Plates stand on this board in a sideboard's shutter bay, in two 260 mm stacks side by side that weigh 12 kg together. It lies between uprights 573 mm apart on four 5 mm steel pins, 102 and 326 mm behind the case front, each standing 8.5 mm out of the upright with a collar 7 mm across and 1.5 thick at its root. Moving parts of the shutter reach 51 mm back and a fixed panel stands at 355, so the board must not creep forward in use; its front edge gets a 2 mm lipping, it lifts out by hand, and the works needs 300 a year.

Veneered plywood of 15 mm is stiff enough: 118 N spread over 569 mm sags 5 × 118 × 569³ / (384 × 6,000 × 80,400) = 0.6 mm.

The board is 286 mm deep. With its lipping it reaches from 65 to 353 mm behind the case front, which takes the plates and leaves 14 mm to the shutter.

A flat board on pins could be pushed forward into the shutter's way. So four notches, 6.5 mm wide and 5 deep, are routed into the underside, and the board drops over its pins with 0.75 mm of play each way. Lifting it by 5 mm frees it. The notches stay full width for 7 mm, and the pins reach 6.5 mm in.

At 569 mm long, each end stands 0.5 mm from the pins' collars, so the pins cannot work out of their holes either.

CAD program (CadQuery, mm):

```python
"""Shelf, without its lipping. y = 0 is the plywood's front edge, 67 mm behind the case front; z = 0 is its underside."""

import cadquery as cq

WIDTH = 1200
BOARD = 15  # top, bottom and shelf, teak-veneered plywood
UPRIGHT = 18  # ends and divider, the same
LIPPING = 2
INSIDE = WIDTH / 2 - UPRIGHT
BAY = INSIDE - UPRIGHT / 2
SHELF_PIN_COLLAR_T = 1.5  # collar thickness
SHELF_Y = 65
SHELF_W = 286
SHELF_L = BAY - 2 * SHELF_PIN_COLLAR_T - 1
NOTCH_W, NOTCH_L, NOTCH_DEEP = 6.5, 7, 5  # the shelf drops over its pins: it can't creep into the shutter's way, nor they out of their holes
PIN_Y = (102, 326)
NOTCHES = [(s * SHELF_L / 2, y - SHELF_Y - LIPPING) for s in (-1, 1) for y in PIN_Y]

notches = (
    cq.Workplane("XY")
    .pushPoints(NOTCHES)
    .slot2D(2 * NOTCH_L + NOTCH_W, NOTCH_W)
    .extrude(NOTCH_DEEP)
)

shelf = (
    cq.Workplane("XY")
    .box(SHELF_L, SHELF_W, BOARD, centered=(True, False, False))
    .cut(notches)
)

result = shelf
```
